- Straight track piece for a one-wheeled toy robot of 200 g. Joints are 90 mm apart. 450,000 a year.
- Datum: floor, and the joint at either end.
- Running top at height 26. The tyre has a shallow hollow, and the flanges beside it are 6.4 mm apart and reach 5.5 mm below the running top.
- Posts: seat at height 20.4, with a round peg of 2.08 mm, 2.8 mm high, 4.2 mm in from the joint. A divider 1 mm thick, centred on the joint, rises to height 21.
- The next rail starts at the same joint.
- A child plugs it on and pulls it off by hand, many times.
- Worst load: the whole robot at mid-span, 2 N.

At mid-span, 2 N over the 81.6 mm between the pegs gives 2 × 81.6/4 = 41 N mm. The section is 4.6 mm wide and 4.8 mm high, with a second moment of about 23 mm⁴ where it is cored. The stress is then 41 × 2.5/23 = 4.5 MPa and the sag about 0.4 mm, which ABS takes easily.

The top is half round, so the tyre's hollow rides on its middle, with 0.9 mm to each flange. A keel 3.6 mm wide adds depth below. A 1.4 mm slot from underneath cores the rail, leaving 1.9 mm under the crown, so it cools evenly and saves plastic.

Each end has a solid block, 4.2 mm wide, that reaches down to the post's seat and starts 0.7 mm from the joint, clear of the divider. Its six-sided socket, 2.0 mm across flats, grips the peg by crushing the flats and doesn't split. The rail is 89.8 mm long, so neighbours never jam. The mould parts under the crown.

CAD program (FreeCAD, mm):

```python
"""Straight rail."""

import math

import FreeCAD as App
import Part
from FreeCAD import Vector

LAND = 3.0  # a face as low as this needs no draft
GAP = 0.1  # between pieces that only pass or cover each other
LEAD = 0.3  # lead-in chamfers
RAIL_L = 90.0
RAIL_TOP, RAIL_W, RAIL_SKIRT_Z, KEEL_W, KEEL_Z = 26.0, 4.6, 22.7, 3.6, 21.2
RAIL_AXIS_Z = RAIL_TOP - RAIL_W / 2
RAIL_CORE_W, RAIL_CORE_Z = 1.4, 24.1
SEAT_Z, SEAT_W, SEAT_FROM, SEAT_TO = 20.4, 4.2, 0.7, 6.4
RAIL_PEG_AT = 4.2
RAIL_PEG_D = 2.0
RAIL_NUB_D, RAIL_NUB_H = 1.4, 1.0
SEAT_R = 0.5


def hexagon(flats, x, y, z):
    r = flats / 2 / math.cos(math.radians(30))
    angles = [math.radians(30 + 60 * i) for i in range(7)]
    points = [Vector(x + r * math.cos(a), y + r * math.sin(a), z) for a in angles[:6]]
    return Part.Face(Part.makePolygon(points + points[:1]))


def socket(d, y, z0, z1):
    """Six-sided, so that a round peg crushes its flats and doesn't split it; the mouth z0 has a lead-in."""
    r = d / 2
    hole = hexagon(d, 0, y, z0).extrude(Vector(0, 0, z1 - z0))
    lead_in = Part.makeCone(r + LEAD, r - GAP, LEAD + GAP, Vector(0, y, z0))
    return hole.fuse(lead_in)


def rail_section(y):
    w, k = RAIL_W / 2, KEEL_W / 2
    crown = Part.Arc(Vector(w, y, RAIL_AXIS_Z), Vector(0, y, RAIL_TOP), Vector(-w, y, RAIL_AXIS_Z)).toShape()
    sides = Part.makePolygon([
        Vector(-w, y, RAIL_AXIS_Z),
        Vector(-w, y, RAIL_SKIRT_Z),
        Vector(-k, y, RAIL_SKIRT_Z),
        Vector(-k, y, KEEL_Z),
        Vector(k, y, KEEL_Z),
        Vector(k, y, RAIL_SKIRT_Z),
        Vector(w, y, RAIL_SKIRT_Z),
        Vector(w, y, RAIL_AXIS_Z),
    ])
    return Part.Face(Part.Wire([crown] + sides.Edges))


def rail_bar(start, end, solid):
    """A rail, cored from below between the stretches listed as solid."""
    bar = rail_section(start).extrude(Vector(0, end - start, 0))
    for (_, a), (b, _) in zip(solid, solid[1:]):
        core = Part.makeBox(RAIL_CORE_W, b - a, RAIL_CORE_Z - KEEL_Z, Vector(-RAIL_CORE_W / 2, a, KEEL_Z))
        bar = bar.cut(core)
    return bar


def rail_seat():
    """The block at a rail's end that plugs onto a post."""
    block = Part.makeBox(SEAT_W, SEAT_TO - SEAT_FROM, RAIL_SKIRT_Z - SEAT_Z, Vector(-SEAT_W / 2, SEAT_FROM, SEAT_Z))
    upright = [e for e in block.Edges if e.BoundBox.ZLength > 1]
    return block.makeFillet(SEAT_R, upright)


def plain_rail(length):
    nubs = [length / 3, 2 * length / 3]
    solid = [(0, SEAT_TO + LEAD), *[(n - RAIL_NUB_D, n + RAIL_NUB_D) for n in nubs], (length - SEAT_TO - LEAD, length)]
    bar = rail_bar(GAP, length - GAP, solid)
    seat = rail_seat()
    far_seat = seat.mirror(Vector(0, length / 2, 0), Vector(0, 1, 0))
    pins = [Part.makeCylinder(RAIL_NUB_D / 2, RAIL_NUB_H, Vector(0, n, KEEL_Z - RAIL_NUB_H)) for n in nubs]
    body = bar.multiFuse([seat, far_seat] + pins).removeSplitter()
    for y in (RAIL_PEG_AT, length - RAIL_PEG_AT):
        body = body.cut(socket(RAIL_PEG_D, y, SEAT_Z, SEAT_Z + LAND))
    return body.removeSplitter()


result = plain_rail(RAIL_L)
Part.show(result)
```
